We need 300 covers a year for the back of an outdoor tracker, sealing its electronics box against dust and water jets and carrying the parts that users reach. The box has a flange 240 by 150 mm round an opening 213 by 125 mm, a sponge gasket held at 1 mm by shims, and eight M4 threads, at the corners and mid-sides of a rectangle 228 by 138 mm. The cover carries two lamps with M8 bodies, a fuse holder with an M12 body and a serial socket with an 18 mm body and four 3.2 mm flange holes in a 23 mm square; all of them reach inward, where the electronics fill the space out to 70 mm either side of centre.

The cover is a flat plate, 240 by 150 mm like the flange, laser cut from 5052 and painted white against the sun. The shims set the gasket's squeeze, so the screws can be tightened hard without crushing the sponge.

I make it 4 mm thick. That gives the serial socket's M3 screws about seven turns of thread in the plate itself, so nobody has to hold nuts behind it. These four threads run right through into the box, and water can creep in under the screw heads, so the screws must go in with medium thread lock, which fills the threads and seals them.

The fittings have to pass beside the electronics, between 70 mm and the opening's edge at 106.5 mm. They stand in one column 84 to 89 mm from the centre, and the socket's body then clears the electronics by 5 mm. The hole for each fitting's body is 0.3 mm over it, and the fittings' flanges cover that gap. The lamps are at the top, the fuse below them and the socket lowest.

The part in CadQuery (millimetres):

```python
"""Rear cover."""

import cadquery as cq

CLEAR = {2: 2.4, 2.5: 2.9, 3: 3.4, 4: 4.5, 5: 5.5, 6: 6.6, 8: 9, 10: 11}
REAR_W = 240
REAR_H = 150
REAR_T = 4
REAR_ROUND = 4
REAR_SCREWS = [(x, z) for x in (-114, 0, 114) for z in (-69, 0, 69) if x or z]  # the rear cover's eight screws
LAMPS, LAMP_D = [(89, 50), (89, 35)], 8
FUSE_AT, FUSE_D = (85, 11), 12
SERIAL_AT = (84, -24)
SERIAL_D = 18
SERIAL_PITCH = 23
PANEL_PLAY = 0.3


def square_of(pitch, at=(0, 0)):
    return [(at[0] + x * pitch / 2, at[1] + y * pitch / 2) for x in (-1, 1) for y in (-1, 1)]


cover = cq.Workplane("XY").rect(REAR_W, REAR_H).extrude(REAR_T).edges("|Z").fillet(REAR_ROUND)
for places, d in ((REAR_SCREWS, CLEAR[4]), (LAMPS, LAMP_D + PANEL_PLAY), ([FUSE_AT], FUSE_D + PANEL_PLAY),
                  ([SERIAL_AT], SERIAL_D + PANEL_PLAY), (square_of(SERIAL_PITCH, at=SERIAL_AT), 3)):
    cover = cover.faces(">Z").workplane(origin=(0, 0, REAR_T)).pushPoints(places).hole(d)

result = cover
```
